Under a pool cleaner's flat underbody, a part must bring the suction close to the tiles and hold ten soft brushes that sweep dirt toward it. Counting down from the underbody's face, the floor lies 42 mm below; two intakes of 84 × 26 mm open at x ±48, y −154 mm from the robot's centre. The brushes have heads of 33 × 17.6 × 3 mm and curved fingers 12.2 mm deep overall, at y ±183 for x 0 and ±33.4, and at y ±188 for x ±72. Screws of 4.2 mm are available at x ±33, y −86 and 87, and at x ±110, y −160 and 188. Worn brushes are changed with hand tools; 2,000 a year, in chlorinated water.

The suction is only useful near the tiles, so two mouths reach down 28 mm and stop 14 mm above the floor. That lets leaves and small stones pass under them. Their walls are about 2.5 mm thick at the tip.

The rest is a 3 mm plate of 240 × 408 mm in ASA. The brushes need no screws of their own: each head drops into a seat as deep as the plate, and the underbody shuts it from above. Below the seat a 13.2 mm slot lets the curved fingers through and leaves a ledge of 2.2 mm on each side for the head. Three neighbouring brushes share one seat, so six seats serve ten brushes.

Eight screws free the sole when brushes are due. Mouths and seats all lie along one pull of the mould.

CAD program (build123d, mm):

```python
"""Sole. x and y count from the robot's centre and z upward: the underbody's face is at z = 40, the floor at z = -2."""

import functools
import math
from build123d import *

DRAFT = 1
FINE_DRAFT = 0.6
WALL = 3
ROOT_R = 1
TIGHT_R = 0.7
SEAT_R = 0.5
BASE_Z = 40
SOLE_X, SOLE_Y = 120, 204
SOLE_Z = BASE_Z - WALL
BRUSH_W = 33
BRUSH_HEAD = 17.6
FINGER_T = 2.2
FINGER_BEND = 10
BRUSHES = [(0, 183), (BRUSH_W + 0.4, 183), (-BRUSH_W - 0.4, 183), (72, 188), (-72, 188)]
INTAKE_X, INTAKE_Y, INTAKE_L, INTAKE_W, INTAKE_R, MOUTH_Z = 48, -154, 84, 26, 4, 12
MOUTHS = [(x, INTAKE_Y) for x in (INTAKE_X, -INTAKE_X)]
SOLE_SCREWS = [(x, y) for x in (-110, 110) for y in (-160, 188)]
KEEL_SCREWS = [(x, y) for x in (-33, 33) for y in (-86, 87)]
LOW = (Align.CENTER, Align.CENTER, Align.MIN)
SIDES = (1, -1)


def lean(height, angle):
    return height * math.tan(math.radians(angle))


def up(z):
    return Plane.XY.offset(z)


def pins(places, d, z0, z1, draft=FINE_DRAFT):
    """Bosses or core pins that are d across at z0 and narrow toward z1."""
    with BuildPart() as part:
        with Locations(*[(x, y, z0) for x, y in places]):
            Cone(d / 2, d / 2 - lean(abs(z1 - z0), draft), abs(z1 - z0), rotation=(0 if z1 > z0 else 180, 0, 0), align=LOW)
    return part.part


def slab(places, length, width, radius, z0, z1, draft=FINE_DRAFT):
    """Rounded blocks or pockets of that size at z0, which narrow toward z1."""
    with BuildPart() as block:
        with BuildSketch():
            RectangleRounded(length, width, radius) if radius else Rectangle(length, width)
        extrude(amount=abs(z1 - z0), taper=draft)
    with BuildPart() as part:
        with Locations(*[(x, y, z0) for x, y in places]):
            add(block.part, rotation=(0 if z1 > z0 else 180, 0, 0))
    return part.part


def inside_corners(part, longer=0.0):
    """The edges, over that length, in which two faces meet in a sharp inside corner."""
    first, corners = {}, []
    for face in part.faces():
        for edge in face.edges().filter_by(lambda e: e.length > longer):
            shared, other = first.setdefault(edge, (edge, face))
            if other is not face:
                a, b = other.normal_at(shared @ 0.5), face.normal_at(shared @ 0.5)
                if a.get_angle(b) > 50 and a.cross(b).dot(shared % 0.5) < 0:
                    corners.append(shared)
    return ShapeList(corners)


def brush_trays(grow):
    """Places and lengths of the sole's seats for the brushes."""
    middle = [(0, e * BRUSHES[0][1]) for e in SIDES]
    outer = [(x, e * y) for x, y in BRUSHES[3:] for e in SIDES]
    return [(middle, 2 * BRUSHES[1][0] + BRUSH_W + 2 * grow), (outer, BRUSH_W + 2 * grow)]


@functools.cache
def make_sole():
    with BuildPart() as sole:
        add(slab([(0, 0)], 2 * SOLE_X, 2 * SOLE_Y, 6, BASE_Z, SOLE_Z, DRAFT))
        with BuildSketch(up(SOLE_Z)) as trays:
            for places, length in brush_trays(WALL):
                with Locations(*places):
                    Rectangle(length, BRUSH_HEAD + 5.4)
            fillet(trays.vertices(), 2)
        for tray in trays.faces():
            extrude(Pos(0, 0, SOLE_Z) * -tray, amount=WALL, taper=3)
        add(slab(MOUTHS, INTAKE_L + 6, INTAKE_W + 6, INTAKE_R + 3, SOLE_Z, MOUTH_Z))
        fillet(inside_corners(sole.part), TIGHT_R)
        for places, length in brush_trays(SEAT_R):
            add(slab(places, length, BRUSH_HEAD + 2 * SEAT_R, ROOT_R, BASE_Z, SOLE_Z, DRAFT), mode=Mode.SUBTRACT)
        fillet(inside_corners(sole.part), SEAT_R)
        for places, length in brush_trays(-SEAT_R):
            add(slab(places, length, FINGER_BEND + FINGER_T + 1, ROOT_R, SOLE_Z, SOLE_Z - WALL, DRAFT), mode=Mode.SUBTRACT)
        add(slab(MOUTHS, INTAKE_L + 0.5, INTAKE_W + 0.5, INTAKE_R, MOUTH_Z, BASE_Z), mode=Mode.SUBTRACT)
        add(pins(SOLE_SCREWS + KEEL_SCREWS, 4.6, BASE_Z, SOLE_Z), mode=Mode.SUBTRACT)
    return sole.part


result = make_sole()
```
